- Job: one of four legs under the bench that carries two glass laser tubes and their first mirrors at the rear of a laser cutter.
- Datum: x from the machine's middle, y from the front of its side housings, z from the floor.
- Below: a 2 mm steel floor with its top at z = 337. A 40 mm wide steel sill runs under it, centred on y = 1768.5.
- Above: a steel beam 40 mm wide, underside at z = 838, on the same centre line.
- Legs stand at x = ±480 and ±870. The rear panel's inner face is at y = 1788.5.
- In front, the bench's shelf is welded to an upright steel bulkhead, whose rear face is at y = 1519. The bench's weight centres about 90 mm in front of the legs.
- Load: bench, shelf, tubes, water and mounts weigh about 450 N in all. The beams must not drift, so the bench may not rock.
- Dry indoor bay, with occasional drips from water hoses.
- 1200 a year.

Load hardly matters here; a steady, square joint does. I saw the leg from 40 x 40 x 2 steel tube in S235, 501 mm long, which is the distance from floor to beam. Its section is about 294 mm², so even the whole 450 N on one leg gives only 1.5 N/mm² in compression. The weight centres 90 mm in front of the legs; if the bulkhead took none of it, bending would add 450 x 90 / 3470 = 12 N/mm², still far below the steel's 235. As the legs stand in one row, it is the shelf's weld to the bulkhead that keeps the bench from rocking fore and aft.

The 40 mm width matches both beam and sill. The leg's walls therefore stand over the sill instead of on unsupported 2 mm floor, and its rear face just reaches the panel's plane without passing it.

Both ends are cut square and welded along the front and both sides. The rear edges get no weld, as a bead there would hold the panel off. There are no holes, feet or brackets, so the only size to control is the length. Powder coating after welding protects it from drips.

The model, in build123d:

```python
"""Bench post, drawn lying down: its length runs along x from the middle, and one face lies on z = 0. In the machine x points up."""

from build123d import *

BASE = 295
STOUT = 2
TUBE = 40
FLOOR = BASE + TUBE + STOUT
SHELF = 920
ARM_Z = SHELF - STOUT - TUBE
BENCH_Z = ARM_Z - TUBE
length = BENCH_Z - FLOOR
w = TUBE
h = TUBE
wall = 2

with BuildPart() as tube:
    with BuildSketch(Plane.YZ):
        with Locations((0, h / 2)):
            RectangleRounded(w, h, 2 * wall)
            RectangleRounded(w - 2 * wall, h - 2 * wall, wall, mode=Mode.SUBTRACT)
    extrude(amount=length / 2, both=True)

result = tube.part
```
